Inside a robot's wrist, motion turns a right angle and then passes out to a spur gear. Design the shaft that takes it from the bevel mesh to that gear. Each robot has two, so 2,000 are needed a year.

Measure from the point where the two bevel axes cross:

- The mate is a bevel gear of 16 teeth, module 2.5, pressure angle 20°, straight teeth, ratio 1:1. An end washer 15 mm across closes it.
- Two 15 × 32 × 9 bearings stand at 43 to 52 mm and 64 to 73 mm. Both inner rings are pressed on from the far end.
- On one of the two shafts a lip seal for 15 mm runs between the bearings.
- The spur gear, 15 mm bore, sits from 74 to 89 mm with a 5 × 5 × 12 mm key centred at 81 mm. It must be removable.
- The bevel mesh must be adjustable.

Peak torque 12 N·m at up to 2,740 rpm, both directions, greased.

A separate bevel gear on a 15 mm shaft would need a key under small teeth and a screw at its tip. Cutting the 16 teeth on the shaft itself avoids both. The toe starts 14.5 mm from the crossing point, well clear of the mate's washer.

Behind the teeth a 20 mm neck ends at 42.5 mm. The half millimetre up to the bearing is for a shim, which sets the mesh. From there one 15 mm journal carries both bearings, the seal and the spur gear, so it can be ground in one pass. At the peak its plain section sees 18 MPa in torsion. The overhung teeth bend it harder: 696 N, 30.25 mm from the middle of the first bearing, makes 21 N·m and 64 MPa. Together that is 71 MPa, which 16MnCr5 bears with ease.

In a plain corner between journal and neck, the grinding wheel would leave a fillet, and the shim would ride on it instead of lying flat. So the corner has a relief groove 2 mm wide, 0.2 mm deep in the journal and 0.1 mm deep in the shoulder. It leaves the shim a flat ring 1.1 mm wide, and the first bearing 7.5 mm of its 9 mm seat. The groove's root is 14.6 mm across and 25.5 mm from the tooth force: 58 MPa in bending and 20 MPa in torsion, together 67 MPa. Even a notch factor of 3 at its 0.4 mm radius makes that only about 200 MPa, against a fatigue strength of over 400 MPa.

The shaft ends at 89.05 mm, a hair beyond the gear. The end washer then seats on the shaft and puts no load through the bearings. An M6 thread in the end draws the gear on and holds it.

The blank is turned from 16MnCr5 and the straight teeth are milled. Teeth and journal are case-hardened up to 64 mm, as the seal's lip would wear a groove in soft steel; the threaded end stays soft.

The model, in CadQuery:

```python
"""Bevel gear shaft."""

import math
import cadquery as cq


def polar(r, angle):
    return r * math.cos(angle), r * math.sin(angle)


LEAD_IN = 0.5
NIP = 0.02
SHIM = 0.5
THINNED = 0.025
KEY_WIDTH, KEY_HEIGHT, KEY_LENGTH, KEY_SUNK = 5, 5, 12, 3
CHEEK_FACE = 73
HOUSING_Y = 43
CROSS_GEAR_END = 16
MITRE_MODULE = 2.5
TEETH, TOE = 16, 14.5
ROD_D = 15
MITRE_KEY = 81
MITRE_SHAFT_END = CHEEK_FACE + CROSS_GEAR_END + 0.05

PITCH = MITRE_MODULE * TEETH / 2
STEP = MITRE_MODULE / math.sqrt(2)
CONE = PITCH * math.sqrt(2)


def half_tooth(module, teeth, r):
    """Half the angle, in radians, that a 20 degree involute tooth covers at radius r."""
    pitch = module * teeth / 2

    def involute(radius):
        a = math.acos(min(1, pitch * math.cos(math.radians(20)) / radius))
        return math.tan(a) - a

    return (math.pi / 2 - THINNED / module) / teeth + involute(pitch) - involute(r)


def mitre_flank(count):
    """Points, at the heel, of one involute flank of the tooth gap that lies on +x: from over the tip down to the root."""
    virtual, flank = TEETH * math.sqrt(2), []
    for k in range(count):
        r = CONE + 1.25 * (1 - 2 * k / (count - 1)) * MITRE_MODULE
        x, y = polar(r, math.pi / virtual - half_tooth(MITRE_MODULE, virtual, r))
        flank.append((x - CONE, y))
    return flank


def gap_section(share):
    """The outline of a tooth gap, square to the pitch cone, at a share of the way from the apex to the heel."""
    left = [(x * share, y * share) for x, y in mitre_flank(9)]
    right = [(x, -y) for x, y in left]
    plane = cq.Plane(origin=(PITCH * share, 0, PITCH * share), xDir=(1, 0, -1), normal=(1, 0, 1))
    return (
        cq.Workplane(plane)
        .spline(left)
        .lineTo(*right[-1])
        .spline(right[-2::-1], includeCurrent=True)
        .close()
        .val()
    )


MITRE_JOURNAL = ROD_D + NIP / 4
# The grinding wheel runs out in a groove, 0.2 deep in the journal and 0.1 in the shoulder, so that no fillet lifts the shim
SHOULDER, RELIEF_FLOOR = HOUSING_Y - SHIM, MITRE_JOURNAL / 2 - 0.2
RELIEF_R = 0.4

# The turned blank, the apex of its pitch cone at the origin
shaft = (
    cq.Workplane("XZ")
    .moveTo(0, TOE)
    .lineTo(TOE * (PITCH + STEP) / (PITCH - STEP), TOE)
    .lineTo(PITCH + STEP, PITCH - STEP)
    .lineTo(PITCH - 3, PITCH + 3)
    .lineTo(10, 23)
    .lineTo(10, SHOULDER - LEAD_IN)
    .lineTo(10 - LEAD_IN, SHOULDER)
    .lineTo(RELIEF_FLOOR + 1.1, SHOULDER)
    .lineTo(RELIEF_FLOOR + 0.5, SHOULDER - 0.1)
    .lineTo(RELIEF_FLOOR + RELIEF_R, SHOULDER - 0.1)
    .tangentArcPoint((RELIEF_FLOOR, SHOULDER - 0.1 + RELIEF_R), relative=False)
    .lineTo(RELIEF_FLOOR, SHOULDER + 1.25)
    .lineTo(MITRE_JOURNAL / 2, SHOULDER + 2)
    .lineTo(MITRE_JOURNAL / 2, MITRE_SHAFT_END - LEAD_IN)
    .lineTo(MITRE_JOURNAL / 2 - LEAD_IN, MITRE_SHAFT_END)
    .lineTo(0, MITRE_SHAFT_END)
    .close()
    .revolve(360, (0, 0, 0), (0, 1, 0))
)

# M6 tapped hole in the end, 16 deep, with its tap drill's run-out and point
d, core, depth, drilled, point = 6, 5, 16, 18.5, 140
end_hole = (
    cq.Workplane("XZ", origin=(0, 0, MITRE_SHAFT_END))
    .polyline([
        (0, 0),
        (d / 2, 0),
        (d / 2, -depth),
        (core / 2, -depth),
        (core / 2, -drilled),
        (0, -drilled - core / 2 / math.tan(math.radians(point / 2))),
    ])
    .close()
    .revolve(360, (0, 0, 0), (0, 1, 0))
)
shaft = shaft.cut(end_hole)

# Straight bevel teeth, the first tooth on +x
gap = cq.Workplane(obj=cq.Solid.makeLoft([gap_section(0.55), gap_section(1.04)], True))
for k in range(TEETH):
    shaft = shaft.cut(gap.rotate((0, 0, 0), (0, 0, 1), 360 * (k + 0.5) / TEETH))

# The key's seat on the +x side
key = (
    cq.Workplane("YZ", origin=(ROD_D / 2 - KEY_SUNK, 0, MITRE_KEY))
    .slot2D(KEY_LENGTH, KEY_WIDTH, 90)
    .extrude(KEY_HEIGHT)
)
result = shaft.cut(key)
```
